A fitter with gloves pushes a fine filter, 610 x 610 x 69 mm, onto its seat inside an air shower. Design the piece that leads it in along each upright side. The same piece has to keep the seat straight there, as the gasket pushes back along its whole length.

Datum is the seat's face and the filter's middle. The seat is 1.5 mm stainless 304 with a 570 square opening, and is flat out to 345 each way sideways. The gasket is 574 across inside; it is 6 thick and squeezed to 4, so the filter's frame ends up 4 to 73 in front of the seat. Tubes of 16 diameter stand on the seat at ±325 sideways and ±295 up. They carry clamping bars, whose backs lie at 73.

The filter's weight rests elsewhere. Filtered air passes here, so no coating or rust may come loose, at 5 to 40 °C. Two pieces a filter and two filters a booth make 1200 a year.

The seat's strip beside the opening is 60 wide and only 1.5 thick: 60 x 1.5³ / 12 = 17 mm⁴. A gasket would bow it. An upright web 50 high brings 1.5 x 50³ / 12 = 15,600 mm⁴, and its face can lead the filter as well. So one angle does both jobs.

It is laser cut from 1.5 mm stainless 304 and bent once, to an inside radius of 3. It is welded to the seat by a foot of 20, which turns away from the filter, and is passivated afterwards.

The web stands 0.5 from the filter's edge. Free welding doesn't hold that, so both guides are clamped against a jig 610 + 2 x 0.5 = 611 wide while they are welded. The gasket lies only 2 outside the opening, so with this play it can't slip over the edge. At 50 high the web ends 23 behind the clamping bars, and leaves as much of the filter's frame free to grip.

The length is 560. Between the tubes there is 2 x (295 - 8) = 574, so each end stays 7 clear of them.

The model, in build123d:

```python
"""Filter guide. x runs along the filter's upright side from mid-height, and z out from the seat's face.
The web's face lies on y = 0, and the filter's middle at y = 305.5."""

from build123d import *

T, BEND_R = 1.5, 3  # sheet and inside bend radius
TAB = 20
GUIDE_L = 560
GUIDE_H = 50
Z = Vector(0, 0, 1)


def folded(*line, t=T, radii=None):
    """The section of a bent sheet. One face runs along the line, and the metal lies to its left."""
    face = [Vector(p) for p in line]
    lefts = [Z.cross(b - a).normalized() for a, b in zip(face, face[1:])]
    mitres = [lefts[0], *((m + n) / (1 + m.dot(n)) for m, n in zip(lefts, lefts[1:])), lefts[-1]]
    back = [p + m * t for p, m in zip(face, mitres)]
    with BuildSketch() as section:
        Polygon(*face, *back[::-1], align=None)
        for k, radius in enumerate(radii or [BEND_R] * (len(line) - 2), 1):
            inner, outer = (back[k], face[k]) if lefts[k - 1].cross(lefts[k]).Z > 0 else (face[k], back[k])
            for corner, r in ((inner, radius), (outer, radius + t)):
                fillet(section.vertices().sort_by_distance(corner)[0], r)
    return section.sketch


size = GUIDE_L

with BuildPart() as part:
    extrude(Plane.YZ * folded((-TAB, 0), (0, 0), (0, GUIDE_H)), size / 2, both=True)

result = part.part
```
